- Job: two of these hang a gear motor under the plate of a small robot, one against each side of the gearbox.
- Plate: laser-cut 3 mm acrylic. Its underside is 11.25 mm above the wheel axle and its top 14.25 mm above. Each tab passes a slot of 12.2 x 3.2 mm, or a notch 12.2 mm wide in the plate's edge, and must not fall through.
- Gearbox: 22.5 mm high, centred on the axle's height, with two 3.1 mm cross holes 8.75 mm above and below that height. M3 screws run through tab, gearbox and tab.
- Load: the stalled motor turns the gearbox with 0.078 N m. The gearbox's top bears on the plate, at worst 5.8 mm from the holes' line, so it pulls down with 13 N, shared by two tabs.
- Fitted from above, before the motor.
- Indoor use; 800 a year.

The tab is a flat T, cut by laser from the plate's own 3 mm offcuts, so it costs almost no material and fits the slot's 3.2 mm width.

Its stem is 12 mm wide, with 0.2 mm of play in the slot. The head is 19 mm wide and 3.5 mm high, so each shoulder is 3.5 mm long, of which 2.9 mm, outside the neck's undercut, rests on the plate. The stem runs 27.5 mm down from the shoulders and leaves 4.5 mm below the lower hole's centre.

The two 3.4 mm holes are 17.5 mm apart. At a hole the section is (12 - 3.4) x 3 = 26 mm², and 7 N on it is under 0.3 MPa, so strength does not set the size. Cracking does: acrylic splits from sharp inside corners, so the neck has round undercuts of 0.8 mm radius. These also let the shoulders sit flat on the plate.

The part in CadQuery (millimetres):

```python
"""Motor tab."""

import cadquery as cq

SIDES = (1, -1)  # left, right
M3_CLEAR = 3.4
WHEEL_D = 65
AXLE_Z = WHEEL_D / 2
CASE_W = 22.5
MOUNT_PITCH = 17.5
DECK_T = 3
LOWER_Z = AXLE_Z + CASE_W / 2
LOWER_TOP = LOWER_Z + DECK_T
TAB_W = 12
TAB_HEAD_W = 19
TAB_HEAD_H = 3.5
TAB_END = 4.5
RELIEF_R = 0.8


def make_motor_tab():
    """A T that hangs on the plate, drawn lying flat: y points up in use, and the origin lies at the height of the axle."""
    shoulder, foot = LOWER_TOP - AXLE_Z, -MOUNT_PITCH / 2 - TAB_END
    stem = (
        cq.Workplane("XY")
        .center(0, (shoulder + foot) / 2)
        .rect(TAB_W, shoulder - foot)
        .extrude(DECK_T)
    )
    head = (
        cq.Workplane("XY")
        .center(0, shoulder + TAB_HEAD_H / 2)
        .rect(TAB_HEAD_W, TAB_HEAD_H)
        .extrude(DECK_T)
    )
    tab = stem.union(head).edges("|Z").edges("<Y or >Y").fillet(1.5)
    reliefs = (
        cq.Workplane("XY")
        .pushPoints([(s * (TAB_W / 2 + 0.2), shoulder - RELIEF_R + 0.1) for s in SIDES])
        .circle(RELIEF_R)  # round undercuts in place of sharp corners
        .extrude(DECK_T)
    )
    holes = (
        cq.Workplane("XY")
        .rarray(1, MOUNT_PITCH, 1, 2)
        .circle(M3_CLEAR / 2)
        .extrude(DECK_T)
    )
    return tab.cut(reliefs).cut(holes)


result = make_motor_tab()
```
